Between the cord pulley and the ratchet wheel of a small clutch there is a disc that carries two timing pins. Seen from the ratchet wheel, angles run anticlockwise from the right, about the shaft's 8 mm axis. One pin belongs at radius 18 and 158.5°, the other at radius 13.5 and -63°. Each is a 3 mm sleeve on an M2 screw, and must be movable by two steps of 18° either way.

The pulley is 32 mm across, with 1.5 mm cord on it that mustn't climb off. The cord's knot, up to 4.6 mm across, stands up out of the pulley at radius 11.5 and 203.8°. At radius 7.2, three 2 mm spring pins pass at 45°, 225° and 315°, and four M2 screws at 0°, 90°, 180° and 270°. The pins carry 390 N each at the clutch's rating. Twenty a year.

I let the disc do a second job: at 40 mm across it stands 4 mm above the pulley and is the cord's outer flange. The edge toward the cord is broken by 0.4 mm so that it doesn't cut.

It is 2 mm thick, in 7075 aluminium, turned and then drilled. Light metal is enough, because the load between pulley and ratchet stays in the spring pins, which pass through 2 mm holes and grip the disc too. The timing pins only nudge a pawl.

Each timing pin gets five tapped M2 holes, 18° apart, so it is moved with a key and no new part. The outer row leaves only 1 mm to the rim, so it is drilled in a jig located on the spring pins' holes.

A 5 mm hole rings the upper part of the knot. The screws pass through 2.2 mm holes, and the 8 mm bore centres the disc on the shaft.

The part in build123d (millimetres):

```python
"""Pin disc. Its large hole rings the upper half of the cord's knot, and the ratchet shuts it in."""

import math
from build123d import *

LEAD_IN = 0.3  # chamfer at the mouth of every seat
DOWEL_HOLE = 2
SEAT_SHAFT_D = 8
PULLEY_D = 32
DISC_D = 40
DISC_T = 2
RIM_BREAK = 0.4
CORD_SLOT = 2
KNOT_HOLE_D = 5
SLOT_R, SLOT_BEND, SLOT_ANGLE = 8, 95, 255  # the cord's slot in the pulley bends from the pulley's rim to the knot: radius, sweep, and its angle at that rim
ROTOR_SCREW_R = 7.2
ROTOR_CLEAR = 2.2
ROTOR_PINS = (45, 225, 315)
TEETH = 20
ENGAGE_R, ENGAGE_ANGLE, RELEASE_R, RELEASE_ANGLE = 18, 158.5, 13.5, -63  # each passes 0.3 clear of the pawl it has thrown
PIN_STEP, PIN_HOLES = 360 / TEETH, range(-2, 3)  # tapped holes for each timing pin, one tooth or 2 degrees of the ankle apart


def polar(r, angle):
    return (r * math.cos(math.radians(angle)), r * math.sin(math.radians(angle)))


def mouths(part, d):
    """The edges at both ends of the bores of that diameter."""
    return [edge for edge in part.edges().filter_by(GeomType.CIRCLE) if edge.is_closed and abs(2 * edge.radius - d) < 1e-6]


def rotor_screws():
    return [polar(ROTOR_SCREW_R, angle) for angle in range(0, 360, 90)]


def rotor_pins():
    return [polar(ROTOR_SCREW_R, angle) for angle in ROTOR_PINS]


SLOT_CENTRE = polar(PULLEY_D / 2 - SLOT_R, SLOT_ANGLE)


def in_slot(back, r=SLOT_R + CORD_SLOT / 2):
    """A point of the cord's slot, so many degrees round its bend from the rim."""
    return tuple(Vector(SLOT_CENTRE) + Vector(polar(r, SLOT_ANGLE - back)))[:2]


KNOT_AT = in_slot(SLOT_BEND)


def timing_holes():
    return [polar(r, angle + k * PIN_STEP) for r, angle in ((ENGAGE_R, ENGAGE_ANGLE), (RELEASE_R, RELEASE_ANGLE)) for k in PIN_HOLES]


with BuildPart() as disc:
    with BuildSketch():
        Circle(DISC_D / 2)
    extrude(amount=DISC_T)
    Hole(SEAT_SHAFT_D / 2)
    chamfer(mouths(disc, SEAT_SHAFT_D), LEAD_IN)
    chamfer(min(mouths(disc, DISC_D), key=lambda edge: edge.center().Z), RIM_BREAK)
    with Locations(KNOT_AT):
        Hole(KNOT_HOLE_D / 2)
    with Locations(*rotor_pins()):
        Hole(DOWEL_HOLE / 2)
    with Locations(*rotor_screws()):
        Hole(ROTOR_CLEAR / 2)
    with Locations(*timing_holes()):
        Hole(1)  # M2

result = disc.part
```
